Large glossy black eyes give a toy leopard its look; each lies in a shallow seat in the face. The seat is 43.5 mm across at its foot, and its floor is a dome of 58.8 mm radius. Toward the mouth, the cheek cuts into the seat's round edge by 1.6 mm over a short arc. Left and right seats mirror each other, and one tool should serve both. No load acts on the eye but a child's fingers, which must not be able to lift its edge. Allow for 200,000 a year.

A solid lens on a flat back would be several millimetres thick in the middle and nearly nothing at the rim, and its shiny face would sink as it cooled. The seat's floor is already domed, so the eye can be a shell of even thickness: just under 1 mm, with an outer radius of 59.8 mm and a rise of 4 mm. It rests on the floor over its whole back, which gives the glue a wide, thin joint.

It is moulded in black ABS against a polished cavity, so it needs no paint. The rim is 43 mm across and leaves 0.25 mm all round at the foot of the seat. The eye lies on the floor right out to its edge, so a fingernail can't get under it. The flattened arc follows the cheek and also sets the eye's angle. The outline is symmetrical about the middle of that arc, so the same piece, turned, fits the other side.

CAD program (build123d, mm):

```python
"""Eye. A domed lens that is stuck in its socket; the same piece serves both sides."""

import math
from build123d import *

EYE_D = 43
EYE_RISE = 4
EYE_SKIN = 1
EYE_CHEEK, EYE_CHEEK_TURN = 1.6, 225  # the cheek takes this much off the eye, toward the mouth
SUBTRACT, INTERSECT = Mode.SUBTRACT, Mode.INTERSECT


def polar(radius, degrees, centre=(0, 0)):
    return centre[0] + radius * math.cos(math.radians(degrees)), centre[1] + radius * math.sin(math.radians(degrees))


def eye_rim(grow=0.0):
    cheek = lambda turn: EYE_CHEEK * math.exp(-(((turn - EYE_CHEEK_TURN + 180) % 360 - 180) / 22) ** 2)
    return Wire([Edge.make_spline([Vector(polar(EYE_D / 2 + grow - cheek(turn), turn)) for turn in range(0, 360, 15)], periodic=True, parameters=list(range(25)))])


def eyeball(sunk):
    radius = ((EYE_D / 2) ** 2 + EYE_RISE ** 2) / (2 * EYE_RISE)
    return Solid.make_sphere(radius - sunk, Plane((0, 0, EYE_RISE - radius), x_dir=(0, 0, -1), z_dir=(0, 1, 0)))


with BuildPart() as p:
    add(Solid.extrude(Face(Pos(0, 0, -3) * eye_rim()), (0, 0, 10)))
    add(eyeball(0), mode=INTERSECT)
    add(eyeball(EYE_SKIN - 0.03), mode=SUBTRACT)

result = p.part
```
